This band is the only anchor of a hand-sensing glove. When the patient makes a fist, five cords pull it toward the fingers with 3.3 N in all, and it must not creep on a 166 mm wrist or press the skin with more than 3 kPa.

The cords are tied to four of five posts at 12 mm pitch, from 16 mm on the thumb side of the wrist's top centre to 32 mm on the other. Each post has a 4 mm shank and a 7 mm foot that lies against the skin. A sixth, with a 4 mm shank and a 5.6 mm coned head, closes the band under the thumb side with one thumb. An electronics case hangs below on a loop 23 mm wide and 1.5 mm high, narrowing to 1.15 mm. The wrist sweats and may swell by 6 mm. We need 100 a year, each for a different wrist.

Every wrist differs, so a mould or die would serve one patient. I cut the strap flat from 50 Shore A silicone sheet on a numerically controlled cutter.

At 1.5 mm thick it fills the case's loop and is pinched in its narrow part. Closed, it measures 163.75 mm, so it stretches 1.37 % and presses on average with 2.2 MPa × 0.0137 × 1.5 / 26.4 mm = 1.7 kPa. At 22 mm wide that gives 6.2 N on the skin, and a friction of 0.6 holds 3.7 N against the 3.3 N. But the wrist is not round: at its lower corner under the lap the strap's inner radius is 16.3 mm, and there it presses with 2.2 MPa × 0.0137 × 1.5 / 16.3 mm = 2.8 kPa, within the limit. This corner sets the length: closed at 163 mm, the strap would stretch 1.8 % and hold 5 N, but press there with 3.6 kPa, 0.6 kPa over the limit.

The post holes are 4 mm, snug on the shanks. They stretch 75 % to pass a foot and 40 % to pass the coned head. A second closing hole, 6 mm on, gives 169.75 mm for a swollen wrist. Two rows of seven 2 mm holes let the skin breathe. A 13 × 2.5 mm slot crosses the thumb side and leaves 9 mm of width, which carries the 1.0 N closing tension at 0.07 MPa.

CAD program (build123d, mm):

```python
"""Wrist strap, drawn closed as worn; for the flat cut, unroll it along the middle of its thickness.
Origin inside the wrist, 21.5 below the top centre of the strap's inner face; X toward the fingers, Y toward the little finger, Z up."""

import functools
import math
from build123d import *

STRAP_W, STRAP_T, LAP_GAP = 22, 1.5, 0.2
WRIST_HALF, WRIST_TOP, WRIST_LOW, TOP_R, LOW_R = 28.5, 21.5, -21, 24, 18  # closes at 163.75 on a wrist 166 round; under 163.6 it would press the lower corner with more than 3 kPa
TAIL_L, TONGUE_ANGLE, CLOSURE_ANGLE = 2, 54, 30  # its ends lap under the thumb side, opposite the wires that run down the little-finger side to the case, so that it opens right out
STUD_FIRST, STUD_PITCH, STUDS = -16, 12, 5
VENT_D, VENT_X, VENT_FIRST, VENT_PITCH, VENTS = 2, 7.2, -25, 9.5, 7
SLOT_AT, SLOT_L, SLOT_W = -33.5, 13, 2.5
SIZE_PITCH, SIZE_HOLES = 6, (-1, 0)  # cut to each patient: one looser hole for a swollen wrist, and no tighter one
SHANK_D = 4


def length(legs):
    return sum(run for run, _ in legs)


def station(legs, s):
    """Place s along a path of straights and arcs that starts along X and curves toward -Z."""
    place = Location()
    for k, (run, bend) in enumerate(legs):
        step = s if s <= run or k == len(legs) - 1 else run
        if bend:
            radius = run / math.radians(bend)
            place = place * Pos(Z=-radius) * Rot(Y=bend * step / run) * Pos(Z=radius)
        else:
            place = place * Pos(X=step)
        s -= step
        if abs(s) < 1e-9:
            break
    return place


def band(legs, start, end, low, high):
    """Side view of a layer that follows such a path, between two stations and two heights."""
    marks = [(start, 0)]
    for k, (_, bend) in enumerate(legs):
        if bend:
            marks += [(length(legs[:k]), 0)] * (k > 0) + [(length(legs[: k + 1]), bend)]
    marks += [(end, 0)] * (not legs[-1][1])
    spot = lambda s, z: tuple((station(legs, s) * Pos(Z=z)).position)[::2]
    with BuildSketch(Plane.XZ) as side:
        with BuildLine():
            for z in (low, high):
                for (a, _), (b, bend) in zip(marks, marks[1:]):
                    if bend:
                        ThreePointArc(spot(a, z), spot((a + b) / 2, z), spot(b, z))
                    else:
                        Line(spot(a, z), spot(b, z))
            for s in (start, end):
                Line(spot(s, low), spot(s, high))
        make_face()
    return side.sketch


def strap_course():
    """The strap's inner face: from its tail up the thumb side, over the wrist, under it, and on to its tongue inside the tail."""
    lap, arc = STRAP_T + LAP_GAP, lambda radius, angle: (radius * math.radians(angle), angle)
    side = WRIST_TOP - TOP_R - WRIST_LOW - LOW_R
    return [(TAIL_L, 0), arc(LOW_R, 90), (side + lap, 0), arc(TOP_R, 90), (2 * (WRIST_HALF - TOP_R), 0), arc(TOP_R, 90), (side, 0),
            arc(LOW_R, 90), (2 * (WRIST_HALF - LOW_R), 0), arc(LOW_R - lap, TONGUE_ANGLE)]


STRAP = strap_course()
middle_of = lambda k: length(STRAP[:k]) + STRAP[k][0] / 2
closure_on = lambda k: length(STRAP[:k]) + STRAP[k][0] * CLOSURE_ANGLE / STRAP[k][1]
STRAP_TOP, TAIL_HOLE, TONGUE_HOLE = middle_of(4), closure_on(1), closure_on(9)
STRAP_START = Pos(Z=WRIST_TOP) * Rot(Z=90) * station(STRAP, STRAP_TOP).inverse()
STUD_STATIONS = [STRAP_TOP + STUD_FIRST + k * STUD_PITCH for k in range(STUDS)]
SHANK_STATIONS = [TONGUE_HOLE, *STUD_STATIONS, *[TAIL_HOLE + k * SIZE_PITCH for k in SIZE_HOLES]]
VENT_STATIONS = [STRAP_TOP + VENT_FIRST + k * VENT_PITCH for k in range(VENTS)]


def on_strap(s):
    """Place on the strap's inner face in wrist coordinates, X along the strap, Z outward."""
    return STRAP_START * station(STRAP, s)


@functools.cache
def make_wrist_strap():
    with BuildPart() as strap:
        extrude(STRAP_START * band(STRAP, 0, length(STRAP), 0, STRAP_T), STRAP_W / 2, both=True)
        for s in SHANK_STATIONS:
            with Locations(on_strap(s) * Pos(Z=STRAP_T / 2)):
                Cylinder(SHANK_D / 2, STRAP_T + 1.8 * LAP_GAP, mode=Mode.SUBTRACT)
        with Locations(*[on_strap(s) for s in VENT_STATIONS]), GridLocations(0, 2 * VENT_X, 1, 2):
            Cylinder(VENT_D / 2, 3 * STRAP_T, mode=Mode.SUBTRACT)
        with BuildSketch(Plane(on_strap(STRAP_TOP + SLOT_AT))):
            SlotOverall(SLOT_L, SLOT_W, rotation=90)
        extrude(amount=2 * STRAP_T, both=True, mode=Mode.SUBTRACT)
    return strap.part


result = make_wrist_strap()
```
